This piece keeps a fuel cell stack's live lower collector off an earthed aluminium plate. Datum: plate centre, z = 0 on its top, +y rearward; mm.

- Steel end sheet at z = 8. Surrounding cover 147 x 407 inside, notched 52 wide at the left.
- Collector flush on top: 124 x 240 x 3.04, tab 42 wide toward -x, in a 0.6 sleeve from x = -71.
- Plate: 150 x 410, 4.2 hole at (33, 99), lengthwise slot at (33, -99), 3.5 deep.
- Port sleeve heads: Ø49 at (±44, ±166), Ø35 at (0, ±173). They must pass it no torque.
- Eight upright bars, 3 x 12, at x = ±69.5, y = ±41 and ±123.
- Two hollow rails on top: chambers y 188.1 to 191.1, x -68 to -62 and 13 to 28.
- M3 screws in the rear face at x = ±63.5, z = 4.
- Board ear, 5 wide, at (-50, 195.4) needs 0.5 depth.
- 33.3 kN, 90 °C, 6.3 creepage. 500 a year.

So many seats in one 8 mm plate call for moulding. PPS-GF40 stays stiff at 90 °C and insulates.

The back is cored to leave 3 mm of plastic, with 1.8 mm ribs at 22 mm pitch. Under the collector the ribs cover about 3,800 mm², so 33.3 kN presses them with 9 MPa. The largest pocket there, toward the tab, spans 36 x 20 mm and sees about 25 MPa in its floor.

Long mouldings vary in shrinkage. The rear peg alone therefore places the piece lengthwise, and the sleeve seats are 1.4 mm longer than wide. The seats are round-ended, so a turning sleeve finds nothing to push on.

A 50 mm neck carries the tab out to the plate's edge. The sleeve's bed begins inside that edge, which gives about 8 mm of creepage. The bars stand in seats 5 mm deep with a well for glue. Drafted pegs enter the rails, and a slide forms the two holes for M3 inserts.

The part in build123d (millimetres):

```python
"""Lower insulator."""

from build123d import *

UP = (Align.CENTER, Align.CENTER, Align.MIN)
DOWN = (Align.CENTER, Align.CENTER, Align.MAX)
SIDES = (1, -1)
WIDTH, LENGTH = 150, 410
INSULATOR_T = 8
CUT_PLAY = 0.5
BEAD_X = 33
STRAPS = 4
STRAP_PITCH = 82
STRAP_YS = [(k - (STRAPS - 1) / 2) * STRAP_PITCH for k in range(STRAPS)]
COVER_T = 1.5
PANEL_SCREW_X = 63.5
EDGE_SCREW_Z = INSULATOR_T / 2
INNER_Y = LENGTH / 2 - COVER_T
CELL_W = 140
ACTIVE_W = 122
DUCT_L = 240
PORT_Y = 166
BAR_X, BAR_W, BAR_T, BAR_SEAT, BAR_LEAD = 68, 12, 3, 5, 2  # insulating guide bars, which stand upright along both sides
BAR_PLAY = 0.2
BAR_FLOAT = 0.8
BARS = [(side * (BAR_X + BAR_T / 2), y) for side in SIDES for y in STRAP_YS]
SENSE_TAB_W = 18
SOCKET_XS = (-50, -45, -40)
LARGE_PORT = dict(size="G1", at=(44, PORT_Y), head=49, flats=44.5, corner=11, shank=44, bore=28, thread=33.25, core=30.4, pitch=2.309, depth=20, ring=32)
SMALL_PORT = dict(size="G1/2", at=(0, 173), head=35, flats=30.5, corner=6, shank=30, bore=14, thread=20.96, core=18.7, pitch=1.814, depth=16, ring=17)
INSULATOR_PLAY, FRONT_PLAY, INSULATOR_FRONT_R, INSULATOR_REAR_R = 0.2, 1.2, 16, 8  # in frost the cover shrinks toward the front edge
INSULATOR_HALF_W = WIDTH / 2 - COVER_T - INSULATOR_PLAY
MOULD_WALL, MOULD_RIM, MOULD_RIB, BOSS_WALL, DRAFT = 3, 2.2, 1.8, 2.2, 1
CORE_PITCH, CORE_RIBS, CORE_CORNER_R, ROOT_R = 22, (4, 10), 1.2, 0.8
COLLAR_RIB_X, COLLAR_TIE_W = LARGE_PORT["at"][0], 20
PEG_Y = 4.5 * CORE_PITCH
PEG_D = 4
PEG_H = 3
PEGS = [(BEAD_X, PEG_Y), (BEAD_X, -PEG_Y)]
SHRINK_PLAY = 1.4  # the rear peg alone places an insulator lengthwise: the front peg's hole and the sleeves' seats are this much longer
COLLECTOR_W, COLLECTOR_L, COLLECTOR_T = ACTIVE_W + 2, DUCT_L, 3.04
TAB_W = 42
TAB_END = 21
TERMINAL_X = 106
WRAP_X, WRAP_L, WRAP_T, WRAP_BED_W = 78, 14, 0.6, TAB_W + 2.4  # heat-shrink sleeve on the tab, from inside the cover outward
NECK_W, COLLECTOR_SEAT_Z = 50, INSULATOR_T - COLLECTOR_T  # the insulator's neck under the tab ends flush with the end plate
INSERT_D = 4
INSERT_HOLE_L = 8
RAIL_Y = 186.6
RAIL_H = 8
RAIL_WALL = 1.5
RAIL_CHAMBER_H = 3
RAIL_PEG_H = 6.5
RAIL_PEG_TIP = 2.5
RAIL_PLAY = 0.15
BOARD_RAIL_CHAMBERS, SNAP_RAIL_CHAMBER = ((-9, -3), (4, 11.5), (13, 28), (29.5, 51)), (-68, -62)
BOARD_Y = RAIL_Y + RAIL_H
BOARD_T = 1.6


def kinks(face):
    """The corners at which a face's edges don't meet smoothly."""
    edges = face.outer_wire().order_edges()
    return [face.vertices().sort_by_distance(edge @ 0)[0] for k, edge in enumerate(edges) if (edges[k - 1] % 1).get_angle(edge % 0) > 1]


def drafted(face, height, angle):
    """A prism on this face that narrows with its height. With a negative height it hangs under the face."""
    prism, pull = Solid.extrude(face, (0, 0, height)), Plane(face.center(), z_dir=(0, 0, height))
    return prism.draft([side for side in prism.faces() if abs(side.normal_at().Z) < 0.1], pull, angle)


def sleeve_places(port):
    x, y = port["at"]
    return sorted({(side * x, end * y) for side in SIDES for end in SIDES})


def collector_outline(play=0.0):
    with BuildSketch(mode=Mode.PRIVATE) as outline:
        Rectangle(COLLECTOR_W, COLLECTOR_L)
        Rectangle(TERMINAL_X + TAB_END, TAB_W, align=(Align.MAX, Align.CENTER))
        fillet(outline.vertices(), 3)
        if play:
            offset(amount=play)
    return outline.sketch


def rail_chambers(spans, grow=0.0):
    """Closed chambers of the two rails. The insulators' pegs enter them."""
    with BuildSketch(mode=Mode.PRIVATE) as chambers:
        for left, right in spans:
            with Locations(((left + right) / 2, RAIL_WALL + RAIL_CHAMBER_H / 2)):
                RectangleRounded(right - left + 2 * grow, RAIL_CHAMBER_H + 2 * grow, 1.2)
    return chambers.sketch


def sleeve_seat(port, grow=0.0):
    """Round, so that a sleeve passes no torque to the insulator."""
    with BuildSketch(mode=Mode.PRIVATE) as seat:
        SlotCenterToCenter(SHRINK_PLAY, port["head"] + 2 * (INSULATOR_PLAY + 0.1 + grow), rotation=90)
    return seat.sketch


def insulator_plate(grow=0.0):
    with BuildSketch(mode=Mode.PRIVATE) as plate:
        with Locations((0, FRONT_PLAY / 2)):
            Rectangle(2 * (INSULATOR_HALF_W + grow), 2 * (INNER_Y + grow) - FRONT_PLAY)
        fillet(plate.vertices().group_by(Axis.Y)[0], INSULATOR_FRONT_R + grow)
        fillet(plate.vertices().group_by(Axis.Y)[-1], INSULATOR_REAR_R + grow)
    return plate.sketch


def pocket(mouth, depth):
    """A moulded pocket, with draft and round corners."""
    room = drafted(mouth, depth, DRAFT)
    upright = room.edges().filter_by(lambda edge: abs((edge @ 1 - edge @ 0).Z) > abs(depth) / 2)
    if kinks(mouth):
        room = room.fillet(CORE_CORNER_R, [upright.sort_by_distance(kink)[0] for kink in kinks(mouth)])
    return room.chamfer(ROOT_R, None, room.edges().group_by(Axis.Z)[-1 if depth > 0 else 0])  # a bevel for the root's radius


def tab_seat():
    """The recess for a collector, and the deeper bed for its tab's sleeve, under z = 0."""
    recess = pocket(collector_outline(ROOT_R + 0.1).face(), -COLLECTOR_T)
    with BuildPart(mode=Mode.PRIVATE) as seat:
        add(recess)
        with BuildSketch(), Locations((-WRAP_X, 0)):
            RectangleRounded(WRAP_L + 2, WRAP_BED_W, ROOT_R)
        extrude(amount=-COLLECTOR_T - WRAP_T - 0.1, taper=DRAFT)
    return seat.part


def insulator_pockets(ports):
    """What is cored out of the back, between ribs and bosses. Each pocket ends one wall under what lies above it."""
    frame = 2 * (ROOT_R + MOULD_RIB)
    bay_left, bay_right = (COLLECTOR_W + frame) / 2, INSULATOR_HALF_W - MOULD_RIM
    bays = [(side * (bay_left + bay_right) / 2, y) for side in SIDES for y in STRAP_YS]
    with BuildSketch(mode=Mode.PRIVATE) as ribs:
        with GridLocations(CORE_PITCH, 0, CORE_RIBS[0], 1):
            Rectangle(MOULD_RIB, COLLECTOR_L)
        with GridLocations(0, CORE_PITCH, 1, CORE_RIBS[1]):
            Rectangle(2 * INSULATOR_HALF_W, MOULD_RIB)
    with BuildSketch(mode=Mode.PRIVATE) as under_face:
        add(insulator_plate(-MOULD_RIM))
        add(ribs.sketch, mode=Mode.SUBTRACT)
        Rectangle(COLLECTOR_W + frame, COLLECTOR_L + frame, mode=Mode.SUBTRACT)
        Rectangle(WIDTH / 2, NECK_W, align=(Align.MAX, Align.CENTER), mode=Mode.SUBTRACT)
        with Locations(*bays):
            Rectangle(bay_right - bay_left + 2 * MOULD_RIM, BAR_W + 2 * MOULD_RIM, mode=Mode.SUBTRACT)
        with GridLocations(COLLAR_RIB_X, 0, 3, 1) if ports else GridLocations(COLLAR_RIB_X / 2, 0, 5, 1):
            Rectangle(MOULD_RIB, LENGTH, mode=Mode.SUBTRACT)
        if ports:
            with GridLocations(WIDTH, 2 * PORT_Y, 2, 2):
                Rectangle(COLLAR_RIB_X, COLLAR_TIE_W, mode=Mode.SUBTRACT)
        else:
            with GridLocations(0, 2 * PORT_Y, 1, 2), GridLocations(0, CORE_PITCH, 1, 3):
                Rectangle(WIDTH, MOULD_RIB, mode=Mode.SUBTRACT)
        with Locations((0, INNER_Y)), GridLocations(2 * PANEL_SCREW_X, 0, 2, 1):
            Rectangle(INSERT_D + 2 * BOSS_WALL, 2 * (INSERT_HOLE_L + BOSS_WALL), mode=Mode.SUBTRACT)
        for port in ports:
            collar = sleeve_seat(port, MOULD_RIB)
            with Locations(*sleeve_places(port)):
                add(collar, mode=Mode.SUBTRACT)
    with BuildSketch(mode=Mode.PRIVATE) as under_collector:
        add(collector_outline())
        Rectangle(WIDTH / 2, NECK_W - 2 * MOULD_RIM, align=(Align.MAX, Align.CENTER))
        Rectangle(CELL_W, LENGTH, mode=Mode.INTERSECT)
        add(ribs.sketch, mode=Mode.SUBTRACT)
    tops = ((under_face, INSULATOR_T), (under_collector, COLLECTOR_SEAT_Z))
    return [pocket(mouth, top - MOULD_WALL) for fields, top in tops for mouth in fields.sketch.faces()]


ports = (LARGE_PORT, SMALL_PORT)
chambers = BOARD_RAIL_CHAMBERS[2:3]

wall, seat_z, pockets, recess = MOULD_WALL, COLLECTOR_SEAT_Z, insulator_pockets(ports), tab_seat()
with BuildPart(mode=Mode.PRIVATE) as plate:
    with BuildSketch(mode=Mode.PRIVATE) as plan:
        add(insulator_plate())
        Rectangle(WIDTH / 2, NECK_W, align=(Align.MAX, Align.CENTER))
    add(drafted(plan.face().fillet_2d(ROOT_R, kinks(plan.face())), INSULATOR_T, DRAFT / 2))
    add(Pos(0, 0, INSULATOR_T) * recess, mode=Mode.SUBTRACT)
    with BuildSketch(Plane.XY.offset(INSULATOR_T)):  # each guide bar's seat has a well for the glue
        with Locations(*BARS):
            Rectangle(BAR_T + 2 * BAR_PLAY, BAR_W + 2 * BAR_PLAY)
        with GridLocations(2 * BAR_X, STRAP_PITCH, 2, STRAPS):
            Rectangle(2 * BAR_T, BAR_W - 2 * MOULD_RIB)
    extrude(amount=-BAR_SEAT, taper=DRAFT, mode=Mode.SUBTRACT)
    if not ports:  # only for an insulator without ports, at the bars' upper ends; not run for this piece
        for flare, depth, taper in ((0, INSULATOR_T, DRAFT / 2), (ROOT_R, BAR_LEAD, 30)):
            with BuildSketch(Plane.XY.offset(INSULATOR_T)), Locations(*BARS):
                Rectangle(BAR_T + 2 * (BAR_PLAY + flare), BAR_W + 2 * (BAR_PLAY + flare) + BAR_FLOAT)
            extrude(amount=-depth, taper=taper, mode=Mode.SUBTRACT)
    for port in ports:
        seat = drafted(Pos(0, 0, INSULATOR_T) * sleeve_seat(port).face(), -INSULATOR_T, DRAFT)
        with Locations(*sleeve_places(port)):
            add(seat, mode=Mode.SUBTRACT)
    extrude(Pos(0, RAIL_Y, INSULATOR_T) * rail_chambers((SNAP_RAIL_CHAMBER, *chambers), -RAIL_PLAY), amount=RAIL_PEG_H, taper=DRAFT / 2)
    extrude(plate.faces().group_by(Axis.Z)[-1], amount=RAIL_PEG_TIP, taper=15)
    with BuildSketch(Plane.XY.offset(INSULATOR_T)), Locations((SOCKET_XS[1], BOARD_Y + BOARD_T / 2)):  # clears the outermost tap board's ear
        SlotOverall(SENSE_TAB_W, 2 * BOARD_T)
    extrude(amount=-CUT_PLAY, taper=3 * DRAFT, mode=Mode.SUBTRACT)
    with Locations(Plane.XZ.offset(-INNER_Y)), Locations((0, EDGE_SCREW_Z)), GridLocations(2 * PANEL_SCREW_X, 0, 2, 1):
        Cylinder(INSERT_D / 2, INSERT_HOLE_L, align=UP, mode=Mode.SUBTRACT)
    add(pockets, mode=Mode.SUBTRACT)
    with Locations((0, 0, seat_z - wall)), Locations(*PEGS):  # each peg stands on a crossing of two ribs
        Cone(PEG_D / 2 - 0.05, PEG_D / 2 + 0.05, seat_z - wall + PEG_H, align=DOWN)

result = plate.part
```
